On top of a screw jack, a closed steel tube keeps workshop dust off the rising tail of the screw. A flange is needed to hold that tube upright on the jack's flat cover. All positions are from the lifting axis, at the cover's top face.

- The tube is 65 mm outside with a 3 mm wall, in mild steel. It stands on the cover, centred on the axis, and rises 165 mm with its cap.
- Tube and flange come off together, as one unit, for access to the screw's tail.
- The cover has four M5 tapped holes, equally spaced on a 79 mm circle. The screws are M5 x 12 on washers 9 mm across and 0.6 mm thick.
- The cover's own screws stand further out. Stay within 102 mm diameter to clear their washers.
- The tube guards only, and takes no part of the jack's load.
- 300 flanges are needed a year.

Since tube and flange come off as one unit, I weld them together. The flange is a flat ring of S235, which welds readily to the mild steel tube. It is laser-cut from 6 mm plate, its four 5.5 mm holes are drilled in a jig, and it is painted after welding.

The 65.3 mm bore leaves 0.15 mm all round the tube. The tube can slide through to stand on the cover, flush with the ring's underside, and all the welding stays on top.

A 4.5 mm fillet weld reaches 65 + 2 x 4.5 = 74 mm diameter, but the screws' washers begin at 79 - 9 = 70 mm. The weld is therefore laid as four stitches between the screws.

Outside, the washers reach 79 + 9 = 88 mm. A 90 mm ring supports them fully and stays 6 mm inside the 102 mm limit all round. With 6 mm of plate and the washer under its head, an M5 x 12 screw still has 5.4 mm in the cover, enough for a guard that carries no working load.

The part in FreeCAD (millimetres):

```python
"""Tube flange."""

import math

import FreeCAD as App
import Part
from FreeCAD import Vector

M5_CLEAR = 5.5
WELD_PLAY = 0.3
TUBE_D = 65
FLANGE_D = 90
FLANGE_T = 6
FLANGE_PCD = 79
FLANGE_SCREWS = 4
FLANGE = FLANGE_D, TUBE_D + WELD_PLAY, FLANGE_T, FLANGE_PCD, FLANGE_SCREWS, M5_CLEAR


def bolted_ring(outside, bore, thickness, circle, count, hole):
    ring = Part.makeCylinder(outside / 2, thickness)
    ring = ring.cut(Part.makeCylinder(bore / 2, thickness))
    for i in range(count):
        angle = 2 * math.pi * i / count
        centre = Vector(circle / 2 * math.cos(angle), circle / 2 * math.sin(angle), 0)
        ring = ring.cut(Part.makeCylinder(hole / 2, thickness, centre))
    return ring


result = bolted_ring(*FLANGE)
Part.show(result)
```
